Each track frame of a 970 kg crawler slides onto two fixed axles, and this part is the frame's socket on the rear one, which alone locates the frame. The axle is 39.9 mm in diameter and 136 mm long from a 50 mm collar; a 12 mm thick washer, 56 mm across, closes its end under an M16 bolt preloaded to 75 kN, which must clamp the frame and not the axle. The part joins two 10 mm frame plates, 0 to 10 and 119 to 129 mm from the collar, whose holes will be cut to suit it; it carries up to 6 kN of weight in wet soil, and 80 are needed a year.

Clamping the frame means that this part must be longer than the axle. At 137 mm it stands 1 mm proud, so the washer lands on it and the whole preload runs through it to the collar.

It is bored and faced from S355 tube, which welds well to the plates. The bore is 40.3 mm: 0.4 mm of play lets a mechanic slide the heavy frame on and still locates it. The outside is 50 mm, the same as the collar, so the collar backs the full wall.

A 1 mm chamfer leads the axle in. The face there is the weakest place, with 558 mm² left: 75 kN / 558 mm² = 134 MPa, well under the steel's yield of 355. The outer end has a 0.5 mm chamfer.

CAD program (build123d, mm):

```python
"""Axle sleeve."""

from build123d import *

BEAM_IN = 63
BEAM_T = 6
DRIVE_PLATE_T = 10
SLEEVE_D = 50
SLEEVE_OUT = 58
DRIVE_OUT = -(BEAM_IN + BEAM_T + DRIVE_PLATE_T)
SLEEVE_BORES = (40.3, 42)


def outline(points, holes=()):
    """A face through corners (u, v) or (u, v, radius), less holes (u, v, diameter)."""
    with BuildSketch() as sketch:
        corners = [p[:2] for p in points]
        turning = sum(a[0] * b[1] - b[0] * a[1] for a, b in zip(corners, corners[1:] + corners[:1]))
        Polygon(*(corners if turning > 0 else corners[::-1]), align=None)
        for u, v, *radius in points:
            if radius:
                fillet(sketch.vertices().sort_by_distance((u, v, 0))[0], radius[0])
        for u, v, d in holes:
            with Locations((u, v)):
                Circle(d / 2, mode=Mode.SUBTRACT)
    return sketch.sketch


def turned(profile):
    """A solid of revolution about Z from its half section: (r, z) or (r, z, radius)."""
    with BuildPart() as part:
        revolve(Plane.XZ * outline(profile), Axis.Z)
    return part.part


d = SLEEVE_BORES[0]

r, bore, length = SLEEVE_D / 2, d / 2, SLEEVE_OUT - DRIVE_OUT

result = turned([(bore, 1), (bore + 1, 0), (r, 0), (r, length), (bore + 0.5, length), (bore, length - 0.5)])
```
